- Seals a box-mounted connector to the flat top of an aluminium pad on a motor that is hosed down (IP65).
- All sizes are from the connector's axis.
- Connector above: 31 mm square flange with 3.2 mm corner radii, four 3.1 mm holes on a 24.6 mm square, and a 24.1 mm round boss that passes down through the gasket.
- Pad below: flat over 34.6 mm square, with a 24.6 mm bore.
- Four M2.5 screws squeeze the joint. The gap between flange and pad should end up at 1.2 mm.
- About 90 °C, still air inside, water and some oil outside.
- Two per motor, 6,000 a year.

Two flat faces and a fixed outline ask for no more than a sheet gasket, cut with a steel-rule die. NBR stands water and oil and bears the 90 °C.

- The sheet is 1.5 mm thick. Squeezed to the 1.2 mm gap, it gives up 20%, enough to follow small unevenness in paint and flange.
- The outline is 32 mm square, 0.5 mm beyond the flange on each side, so the flange is fully backed even when the gasket sits a little off. It still lies within the pad's flat top.
- The 24.6 mm hole matches the pad's bore and clears the boss by 0.25 mm all round, so the boss can't drag the rubber down.
- Four 3.1 mm holes match the flange's. The screws pass through them and keep the gasket in place.
- It is the same on both faces and at every quarter turn, so it can't go in wrong.

CAD program (build123d, mm):

```python
"""Receptacle gasket."""

from build123d import *

MOUNT_PITCH = 69.6
PAD_BORE = 24.6
SHELL_R = 3.2
SHELL_PITCH = 24.6
SHELL_HOLE = 3.1
GASKET_W = 32
GASKET_T = 1.5
SHELL_AT, MOUNT_AT = ([(x * pitch / 2, y * pitch / 2) for x, y in ((1, 1), (-1, 1), (-1, -1), (1, -1))] for pitch in (SHELL_PITCH, MOUNT_PITCH))

with BuildPart() as gasket:
    with BuildSketch():
        RectangleRounded(GASKET_W, GASKET_W, SHELL_R)
    extrude(amount=GASKET_T)
    Hole(PAD_BORE / 2)
    with Locations(SHELL_AT):
        Hole(SHELL_HOLE / 2)

result = gasket.part
```
